- Holds two ultrasonic transducers and their circuit board as one module at the edge of a mobile robot.
- Heights are from the mounting face, depths from the module's front face.
- Transducers: 29 mm across, centred at heights 43 and 105, facing forward. Each seats 10 mm deep and has a wire to the board.
- Board: 62 × 128 mm, upright, its front at depth 38. Two 3.2 mm holes on the centre line at heights 16 and 132. Parts on its front need 15 mm.
- Mounting plate: two 4.5 mm holes, 14 mm either side of centre at depth 30, reached from below.
- Load: its own weight and the odd knock. Indoors.
- 32 needed a year.

Thirty-two pieces do not pay for a mould, and the shape has pockets from the front, the back and below. Sintered PA12 makes it in one piece with no tool and no supports.

A 48 mm wide, 20 mm deep block takes the transducers in 29.3 mm recesses, 10 mm deep. A 21 mm hole behind each lets the wire through. The recesses leave 0.3 mm of play, so the transducers are glued in. Two arms reach back from the block to depth 38 and carry the board at top and bottom, which leaves 18 mm free for its components.

The lower arm is also the foot. Tapping screws cut their own threads in plain holes: 3.3 mm in the foot and 2.3 mm for the board. No inserts are needed.

The part in build123d (millimetres):

```python
"""Sonar housing."""

from functools import cache
from types import SimpleNamespace as Sizes
from build123d import *

SONAR = Sizes(w=48, h=140, foot=10, block=20, depth=38, cell=29, cell_t=10, cells=(43, 105), screw=14, screw_back=30, board=(62, 128), board_z=(16, 132))
PY = (0, 1, 0)
NY = (0, -1, 0)
UP = (0, 0, 1)
LOW = (Align.CENTER, Align.CENTER, Align.MIN)
HOLES = []


def outline(*points, on=Plane.XY):
    """A closed outline; a third number rounds that corner."""
    with BuildSketch(on) as sketch:
        Polygon(*[p[:2] for p in points], align=None)
        for x, y, *radius in points:
            if radius and radius[0]:
                fillet(sketch.vertices().sort_by_distance((x, y, 0))[0], radius[0])
    return sketch.sketch


def rectangle(x0, x1, y0, y1, r=0, on=Plane.XY):
    return outline((x0, y0, r), (x1, y0, r), (x1, y1, r), (x0, y1, r), on=on)


def block(x0, x1, y0, y1, z0, z1, mode=Mode.ADD):
    with Locations((x0, y0, z0)):
        Box(x1 - x0, y1 - y0, z1 - z0, align=Align.MIN, mode=mode)


def boss(points, way, d, length, mode=Mode.ADD):
    with Locations(*[Plane(p, z_dir=way) for p in points]):
        Cylinder(d / 2, length, align=LOW, mode=mode)


def drill(points, way, d, depth, **more):
    """Holes along way. m: threaded; sunk: the diameter of a countersink; reamed: a fit."""
    HOLES.extend(Sizes(**{"at": Vector(p), "way": Vector(way), "d": d, "depth": depth, "m": 0, "sunk": 0, "reamed": False, "thread": 0} | more) for p in points)
    boss(points, way, d, depth, Mode.SUBTRACT)


SONAR_FEET = [(s * SONAR.screw, SONAR.screw_back, 0) for s in (-1, 1)]


@cache
def make_sonar_housing():
    """Its face looks toward -y; the board stands behind it on two arms."""
    with BuildPart() as part:
        s, half = SONAR, SONAR.w / 2
        extrude(rectangle(-half, half, s.foot, s.h - 4, 5, on=Plane.XZ), s.block, dir=PY)
        block(-half + 2, half - 2, 14, s.depth, 0, s.board_z[0] + 5)
        block(-half + 2, half - 2, 6, s.depth, s.board_z[1] - 5, s.h)
        cells = [(0, 0, z) for z in s.cells]
        drill(cells, PY, s.cell + 0.3, s.cell_t)
        drill(cells, PY, s.cell - 8, s.block)
        drill(SONAR_FEET, UP, 3.3, 15)
        drill([(0, s.depth, z) for z in s.board_z], NY, 2.3, 10)
    return part.part


result = make_sonar_housing()
```
